- A pair of these plates hangs a landing leg's socket from two clamps on a drone's arm, one plate on each side.
- Datum: a point on the arm's centre line; x outward, z up, mm.
- Clamps: flat sides 26 mm apart, M3 threads at (-78,-18) and (-118,-18).
- Socket: also 26 mm wide, M4 threads at (-86.0,-24.4) and (-104.0,-30.6).
- The clamps' own screw heads reach down to z = -7. On one side of the arm they overhang the plate's outer 0.75 mm.
- The arm's hinge sleeve, 34 mm in diameter about the centre line, ends at x = -74.5, just outboard of the outer clamp.
- Hard landing, for each plate: about 850 N on either M4 screw, in opposite directions; 440 N on the outer M3 screw and 330 N on the inner.
- 800 a year; outdoors, and as light as the load allows.

All four threads lie in one plane, so a flat plate is enough, and the laser cuts it without tooling. In 2 mm of 6061-T6 an M4 screw under 850 N bears with 850 / (4 × 2) = 106 MPa, well below yield.

In a hard landing the leg tries to turn its socket, and the M4 screws come to bear on their holes. These are therefore cut close, at 4.2 mm, so that the leg has little play. The M3 holes have the usual 3.4 mm, which takes up the spacing of the two clamps.

The outline wraps the four holes. Its top edge stays at z = -7.5, 0.5 mm below the clamp screws' heads, and its lower edge follows the slant of the socket. At z = -7 the edge would touch the inner clamp's screw head, which overhangs it, with no gap for tolerances; the play in the M3 holes alone lets the plate rise 0.2 mm. The upper outer corner is cut off, and clears the hinge sleeve by 0.7 mm. Corners have a radius of 3 mm. Four slots between the clamps save 0.6 g a plate.

The part in CadQuery (millimetres):

```python
"""Leg cheek, drawn flat from the brief's datum: x is outward, y is the brief's z, and the thickness runs along z."""

import math
import cadquery as cq

CLEAR, CLOSE = {2: 2.4, 3: 3.4, 4: 4.5, 5: 5.5}, {4: 4.2}
LEG_CLAMPS_AT = (78, 118)
CHEEK_SCREW_DROP = 18
LEG_AT, LEG_DROP, LEG_SPLAY = 95, 27.5, 19
SOCKET_SCREWS = 9.5
CHEEK_T = 2


def outline(points, radius):
    """A polygon whose corners are rounded by radius."""
    return cq.Sketch().polygon([*points, points[0]]).vertices().fillet(radius)


SOCKET_HOLES = [
    (-LEG_AT + x * math.cos(math.radians(LEG_SPLAY)), -LEG_DROP + x * math.sin(math.radians(LEG_SPLAY)))
    for x in (-SOCKET_SCREWS, SOCKET_SCREWS)
]
CHEEK_HOLES = [(-at, -CHEEK_SCREW_DROP) for at in LEG_CLAMPS_AT]


def make_leg_cheek():
    near, far = (-at for at in LEG_CLAMPS_AT)
    # The top edge lies 0.5 below the heads of the clamps' screws, which overhang it.
    profile = outline([(near + 5, -13.5), (near - 1, -7.5), (far - 5, -7.5), (far - 5, -22), (far + 11, -37), (near - 5, -29), (near + 5, -21)], 3)
    cheek = (
        cq.Workplane("XY")
        .placeSketch(profile)
        .extrude(CHEEK_T)
        .faces(">Z")
        .workplane(origin=(0, 0, 0))
        .pushPoints(CHEEK_HOLES)
        .hole(CLEAR[3])
        .faces(">Z")
        .workplane(origin=(0, 0, 0))
        .pushPoints(SOCKET_HOLES)  # the screws bear on these in a hard landing
        .hole(CLOSE[4])
    )
    for k in range(4):
        slot = (
            cq.Workplane("XY")
            .center(near - 13.5 - 5 * k, -15.5 - k / 2)
            .slot2D(10 + k, 2.5, 90)
            .extrude(CHEEK_T)
        )
        cheek = cheek.cut(slot)
    return cheek


result = make_leg_cheek()
```
